Belts and ties hang on the inside back of a wardrobe, behind the coats, from a fitting with two places to hang things. It is fixed to an upright oak strip, 75 mm wide and 12 mm thick, on a thin plywood back. Either place may carry the whole 2 kg, right at its end. Nothing may stand out more than 60 mm from the strip or have edges that snag cloth. The shop makes 150 wardrobes a year, with one of these in each.

At 150 a year a casting pattern is hard to justify, so both arms and the plate are one laser-cut blank of 2.5 mm brass, folded, tumbled and nickel-plated.

The plate is 20 x 40 mm, with two countersunk holes 14 mm apart on its centre line. The arms leave it low down, 7 mm wide, and curl upwards on a 13 mm radius so that a belt stays on. Each ends in a 10 mm disc, which has no point to catch cloth.

Both arms are bent 50° forwards and stand about 22 mm off the strip. With 20 N at an arm's end, 22 mm from the bend, the bending stress is 20 × 22 / 20.4 = 22 MPa. The load also twists the bend, with about 20 × 16 / 11.5 = 28 MPa of shear; the brass bears far more. The inside bend radius equals the thickness.

The model, in CadQuery:

```python
"""Double hook."""

import math
import cadquery as cq

SMALL = (2.5, 10)
THICK = 2.5
HOOK_HOLES = [(0, -5), (0, 9)]
K_FACTOR = 0.38


def allowance(angle, t):
    """Length of a bend whose inside radius is one thickness."""
    return math.radians(abs(angle)) * t * (1 + K_FACTOR)


stem, reach, sweep_r, bar = 11, 20, 13, 7
angle = 50
length = allowance(angle, THICK)
inner, outer = sweep_r - bar / 2, sweep_r + bar / 2
diagonal = math.sqrt(0.5)

# Flat stem with its countersunk screw holes
plate = (
    cq.Workplane("XY")
    .slot2D(40, 2 * stem - 2, 90)
    .extrude(THICK)
    .union(
        cq.Workplane("XY")
        .moveTo(0, -sweep_r)
        .rect(2 * stem, bar)
        .extrude(THICK)
    )
    .faces(">Z")
    .workplane(origin=(0, 0, 0))
    .pushPoints(HOOK_HOLES)
    .cskHole(SMALL[0] + 0.4, 2 * SMALL[0], 90)
)

# Bend between the stem and the prong
bend = (
    cq.Workplane("YZ", origin=(stem, 0, 0))
    .moveTo(-sweep_r, THICK / 2)
    .rect(bar, THICK)
    .revolve(angle, (0, 2 * THICK), (-1, 2 * THICK))
)

# Prong with its round tip, drawn flat and then turned up
flange = (
    cq.Workplane("XY")
    .moveTo(stem + length, -outer)
    .lineTo(reach, -outer)
    .threePointArc((reach + outer * diagonal, -outer * diagonal), (reach + outer, 0))
    .lineTo(reach + inner, 0)
    .threePointArc((reach + inner * diagonal, -inner * diagonal), (reach, -inner))
    .lineTo(stem + length, -inner)
    .close()
    .extrude(THICK)
    .union(
        cq.Workplane("XY")
        .moveTo(reach + sweep_r, 0)
        .circle(5)
        .extrude(THICK)
    )
    .translate((-length, 0, 0))
    .rotate((stem, 0, 2 * THICK), (stem, -1, 2 * THICK), angle)
)

hook = bend.union(flange)
result = plate.union(hook).union(hook.mirror("YZ"))
```
